A static bar of 0.75 kg hangs between two brackets and tilts in them; this is the right-hand one. The datum is the pivot axis, on the face where the bracket meets the bar's swivel plate. "Out" means away from the bar.
- Pivot: M5 screw with a 15 mm washer, clamping with 700 N.
- The swivel plate has a stop lug 10 mm above the pivot. It is 4.5 mm wide, curved about the pivot over 8 degrees each side between its end centres, and 3.6 mm high. The bar tilts 45 degrees each way, then stops.
- A hand may push against the stop with 5 N m.
- Frame: vertical face 18 mm in front, two M5 holes 4.5 mm below and 18.5 mm above the pivot, about 12.5 mm out.
- Or a beam 30 mm above, M5 holes 8.5 mm in front and 5.5 mm behind, equally far out.
- Frame spacing varies by 2 mm at each end.
- 5,000 a year.

Two mounting faces and a pivot face at right angles make a corner shape, which moulds well in PC-ABS V0 with two slides.

The web against the swivel plate is 4 mm thick, so the 3.6 mm lug stays below its outer face and cannot touch the washer. An arc slot 4.9 mm wide takes the lug and stops it just past 45 degrees. The slot's inner edge is 7.55 mm from the pivot, so the 15 mm washer still sits on solid plastic.

The front flange is 3 mm thick and the top one 4 mm. Both reach 20 mm out and blend into the web at their roots. Their slots are 5.5 mm wide and 11 mm long, along the bar, which covers the frame's variation.

A stepped box between the front slots stiffens that flange. Shallow pockets in the web's inner face, 2 mm deep, save plastic and leave ribs.

The model, in build123d:

```python
"""Right bracket. X points back, Y up and Z out; the origin is 48 mm below the pivot axis, on the face that meets the swivel plate."""

from build123d import *

WALL, DRAFT, PLAY = 2, 0.6, 0.2
CUT, ASIDE = Mode.SUBTRACT, Mode.PRIVATE
PIVOT_Z, PIVOT_HOLE, TILT = 48, 5.3, 45
STOP_R = 10
STOP_D = 4.5
STOP_ARC = 8
WEB_T, WEB_R, REACH, BRACKET_Y, BRACKET_TOP = 4, 14, 20, (-18, 12), 78
FLANGE_T, FLANGE_Z, FLANGE_R = 3, (39, 71), 4
FLANGE_MID, TOP_MID = sum(FLANGE_Z) / 2, (sum(BRACKET_Y) + FLANGE_T) / 2
SLOT_L, SLOT_W, SLOT_OUT, SLOT_PITCH, TOP_PITCH = 11, 5.5, 12.5, 23, 14  # for M5 screws
SLOT_WASHER = 10
RECESS, RECESS_OUT, RECESS_DEEP, POCKET_W = (14.5, 14), 10.5, 4.5, 5
POCKETS = [(-13.5, *z) for z in ((41, 49), (50.5, 52.5), (54, 66.5), (68, 71))] + [(-11.5, 73, 76), (-5, 70, 74), (1.5, 70, 74), (8, 73, 76)]


def drafted(sketch, plane, length, mode=Mode.ADD, angle=DRAFT):
    """Extrudes a sketch from a plane, narrowing by the mould's draft."""
    prisms = extrude(sketch.sketch, length, dir=(0, 0, 1), mode=ASIDE).solids()
    add([plane * p.draft(p.faces().filter_by(Plane.XY, reverse=True), Plane.XY, angle) for p in prisms], mode=mode)


def rising(z):
    return Plane.XY.offset(z)


def stop_arc(angle):
    return Edge.make_circle(STOP_R, Plane((0, PIVOT_Z)), 90 - angle, 90 + angle)


def flange_openings():
    """The stepped recess and the mounting slots of a bracket's two flanges."""
    with BuildPart() as part:
        for size, deep in ((RECESS, 1.2), ((RECESS[0] - 1, RECESS[1] - 2 * WALL), RECESS_DEEP)):
            with BuildSketch(mode=ASIDE) as recess:
                Rectangle(*size)
            drafted(recess, Plane((BRACKET_Y[0], FLANGE_MID, RECESS_OUT), (0, 0, 1), (1, 0, 0)), deep)
        for plane, pitch in ((Plane((BRACKET_Y[0], FLANGE_MID, SLOT_OUT), (0, 0, 1), (1, 0, 0)), SLOT_PITCH),
                             (Plane((TOP_MID, BRACKET_TOP, SLOT_OUT), (0, 0, 1), (0, -1, 0)), TOP_PITCH)):
            with BuildSketch(mode=ASIDE) as slots, GridLocations(0, pitch, 1, 2):
                SlotOverall(SLOT_L, SLOT_W)
            drafted(slots, plane, WEB_T)
    return part.part


(front, back), (low, high) = BRACKET_Y, FLANGE_Z
with BuildPart() as part:
    with BuildSketch(mode=ASIDE) as flanges:
        with Locations((front + FLANGE_T / 2, FLANGE_MID)):
            Rectangle(FLANGE_T, high - low)
        with Locations((TOP_MID, BRACKET_TOP - WEB_T / 2)):
            Rectangle(back - front - FLANGE_T, WEB_T)
    drafted(flanges, rising(0), REACH)
    lower, upper, *top = ShapeList(e for e in part.edges().group_by(Axis.Z)[-1] if e.length < WEB_T).sort_by(Axis.Y)
    fillet([lower, *top], FLANGE_R)
    fillet(part.edges().sort_by_distance(upper.center())[0], FLANGE_R / 2)
    with BuildSketch(mode=ASIDE) as web:
        Polygon((front, low), (0, low), (back, PIVOT_Z), (back, BRACKET_TOP), (front + FLANGE_T, BRACKET_TOP), (front, high), align=None)
        with Locations((0, PIVOT_Z)):
            Circle(WEB_R)
    drafted(web, rising(0), WEB_T)
    for root, along, length in (((front + FLANGE_T, FLANGE_MID), (0, -1), high - low),
                                ((TOP_MID, BRACKET_TOP - WEB_T), (-1, 0), back - front - FLANGE_T)):
        with BuildSketch(Plane((*root, WEB_T), (-along[1], along[0]), along)):  # blend at each flange's root
            Rectangle(1.6, 1.6)
            with Locations((1, 1)):
                Circle(1.1, mode=CUT)
        extrude(amount=length / 2 - 1, both=True)
    with BuildSketch(mode=ASIDE) as box, Locations((front + (RECESS_DEEP + WALL) / 2, FLANGE_MID)):
        Rectangle(RECESS_DEEP + WALL, SLOT_PITCH - SLOT_WASHER - 2 * PLAY)
    drafted(box, rising(0), REACH - 1)
    add(flange_openings(), mode=CUT)
    with BuildSketch(mode=ASIDE) as pockets:  # between the ribs of the inner face
        for y, a, b in POCKETS:
            with Locations((y, (a + b) / 2)):
                RectangleRounded(POCKET_W, b - a, 0.5)
    drafted(pockets, rising(0), WEB_T - WALL, CUT)
    with BuildSketch(mode=ASIDE) as holes:
        SlotArc(stop_arc(STOP_ARC + TILT - 0.8), STOP_D + 2 * PLAY)
        with Locations((0, PIVOT_Z)):
            Circle(PIVOT_HOLE / 2)
    drafted(holes, rising(0), WEB_T + 0.1, CUT)

result = part.part
```
